One lever takes the whole lifting effort of a 1,000 kg rack lift into a cross shaft. A connecting rod pulls and pushes at its end with up to 13.4 kN, through about 93 degrees of slow swing.

Positions along the shaft are from its middle. A neighbouring lever ends at 82. The rod's bush begins at 137.2 and runs on a 20 mm pin that is pressed into your part. The pin is 45 from the shaft's axis, 32 degrees to one side of the keyway.

The shaft is 30 in diameter and, like its key, of quenched and tempered 42CrMo4. Its keyway is 8 wide, for a key 7 high, and is centred at 115.5; tell us the length you need. A 6 mm conical dimple in the shaft lies at the same place along it, opposite the arm.

Indoor use, 200 a year.

The torque sets the length. 13.4 kN at 45 mm is at most 600 N m, which is 40 kN at the shaft's skin. A key 40 long bears over 32 mm of length and 3 mm of height, at about 420 MPa. Key, shaft and lever are all of quenched and tempered 42CrMo4, which yields at 650 or more, so they bear it. One of 20 would bear over only 12 mm, at 1,100 MPa, and crush. So the lever is 43 thick, from 94 to 137, which leaves 12 mm to its neighbour.

It is cut from 42CrMo4 plate, quenched and tempered, then milled, bored and broached. The pin's bore is 20 mm right through, so the pin is held over some 42 mm against a rod that pulls beside the face.

The hub's radius is 25 and the nose's 17. The keyway lies under the arm, where the metal is thick. An M8 hole through the thin side of the hub, half way along, takes a set screw that seats in the shaft's dimple.

The part in CadQuery (millimetres):

```python
"""Drive lever. Z runs along the shaft, away from its middle; z = 0 is the lever's face at 94. The keyway is toward +X."""

import math
import cadquery as cq

LEAD = 0.5  # lead-in chamfer of bores and pins
THROW = 45
SHAFT_D = 30
HUB_R, NOSE_R, KEY_ANGLE = 24, 17, 32
DRIVE_Y = (94, 137)
PIN_D = 20


def polar(r, angle, centre=(0, 0)):
    return centre[0] + r * math.cos(math.radians(angle)), centre[1] + r * math.sin(math.radians(angle))


KEYS = {30: (8, 7, 4, 3.3), 32: (10, 8, 5, 3.3), 19: (6, 6, 3.5, 2.8), 14: (5, 5, 3, 2.3)}  # DIN 6885: width, height, depth in the shaft and in the hub
SET_SCREW = 8
DRIVE_L = DRIVE_Y[1] - DRIVE_Y[0]


def lever_outline(hub, throw, angle):
    lean = math.degrees(math.acos((hub - NOSE_R) / throw))
    nose = polar(throw, angle)
    a, b = polar(hub, angle + lean), polar(hub, angle - lean)
    c, d = polar(NOSE_R, angle - lean, nose), polar(NOSE_R, angle + lean, nose)
    return (
        cq.Workplane("XY")
        .moveTo(*a)
        .threePointArc(polar(hub, angle + 180), b)
        .lineTo(*c)
        .threePointArc(polar(NOSE_R, angle, nose), d)
        .close()
    )


hub, length, angle = HUB_R + 1, DRIVE_L, -KEY_ANGLE

# Lever with the shaft and pin bores, a lead-in at both ends of each
part = (
    lever_outline(hub, THROW, angle)
    .extrude(length)
    .faces(">Z")
    .workplane(origin=(0, 0, length))
    .hole(SHAFT_D)
    .pushPoints([polar(THROW, angle)])
    .hole(PIN_D)
    .edges("%CIRCLE")
    .filter(lambda e: e.radius() < NOSE_R - LEAD)
    .chamfer(LEAD)
)

# DIN 6885 keyway toward +X
width, _, _, depth = KEYS[SHAFT_D]
keyway = cq.Workplane("XY").box(SHAFT_D / 2 + depth, width, length, centered=(False, True, False))

# Set screw in the hub, opposite the arm
set_screw_plane = cq.Plane(
    origin=(*polar(SHAFT_D / 2 - 2, angle + 180), length / 2),
    xDir=(0, 0, 1),
    normal=(*polar(1, angle + 180), 0),
)
set_screw = cq.Workplane(set_screw_plane).circle(SET_SCREW / 2).extrude(hub + 2)

result = part.cut(keyway).cut(set_screw)
```
